Please design the outer sheet of a right-hand guard door leaf. Measure across from the post's face at the hinges, and up from the leaf's mid-height. The doorway's middle is at 760 mm, where a second leaf closes. The fascia above starts at 1,014 mm.

Four hinges sit outside at heights of ±297 and ±892 mm. Each has two M6 threads, 25 mm across and 16 mm above and below its centre, screwed from inside. Two stiffening channels, 82 wide, 26 deep and 1,990 mm tall, are welded behind the sheet, centred at 50 and 708 mm. A clear pane of 564 × 1,583 mm is taped behind it, centred at 380 mm across and 131.5 mm up; the tape needs 14 mm of lap all round. People will lean on the leaf, and a lock holds its free top corner with 500 N. Sixty a year.

A flat sheet of this size would flap, so I fold it into a shallow pan: 2 mm DC01, laser-cut, bent on all four sides and painted. The flanges stand 28 mm deep, which is the 2 mm skin plus the 26 mm channels, so the back of the leaf is level. The corners are cut back to let the four bends meet.

The pan measures 750 × 2,022 mm. That leaves 4 mm at the post, 6 mm to the doorway's middle and 3 mm under the fascia. The pane less its 14 mm lap gives a window of 536 × 1,555 mm with 4 mm corner radii. Below it stays a plain band of 365 mm. Eight 6.6 mm holes take the hinge screws. They lie within the hinge-side channel's width, so that channel needs openings for the screws. The lock's pull goes into the other channel, not into the thin skin.

The part in CadQuery (millimetres):

```python
"""Right door skin."""

import cadquery as cq

CLEAR = {6: 6.6}
RELIEF = 2.5  # the corners of a folded pan are cut back by so many thicknesses
SKIN = 2
LIP = 28
DOOR_X = (4, 754)
DOOR_H = 2022
DOOR_WINDOW = ((112, 648), (-646, 909))
HINGE_Z = (-892, -297, 297, 892)
HINGE_SCREW = 25


def channel(width, edge, t, length):
    """A U along z, with the outside of its web at y = 0 and its legs out to edge. The inside radius is t."""
    inside = (
        cq.Workplane(origin=(0, t, 0))
        .box(width - 2 * t, edge - t, length, centered=(True, False, True))
        .edges("|Z and <Y")
        .fillet(t)
    )
    return (
        cq.Workplane()
        .box(width, edge, length, centered=(True, False, True))
        .edges("|Z and <Y")
        .fillet(2 * t)
        .cut(inside)
    )


def pan(width, height, edge, t):
    """A sheet in the plane y = 0 with four flanges out to y = edge, relieved at the corners."""
    relief = RELIEF * t
    sides = channel(width, edge, t, height - 2 * relief)
    ends = channel(height, edge, t, width - 2 * relief).rotate((0, 0, 0), (0, 1, 0), 90)
    return sides.union(ends)


def window(opening, r=4):
    """The piece to cut from a wall's skin for an opening."""
    xs, zs = opening
    return (
        cq.Workplane("XZ")
        .center(sum(xs) / 2, sum(zs) / 2)
        .rect(xs[1] - xs[0], zs[1] - zs[0])
        .extrude(-SKIN)
        .edges("|Y")
        .fillet(r)
    )


def make_left_door_skin():
    holes = (
        cq.Workplane("XZ")
        .pushPoints([(HINGE_SCREW, z + dz) for z in HINGE_Z for dz in (-16, 16)])
        .circle(CLEAR[6] / 2)
        .extrude(-SKIN)
    )
    return (
        pan(DOOR_X[1] - DOOR_X[0], DOOR_H, LIP, SKIN)
        .translate((sum(DOOR_X) / 2, 0, 0))
        .cut(window(DOOR_WINDOW))
        .cut(holes)
    )


result = make_left_door_skin().mirror("YZ")
```
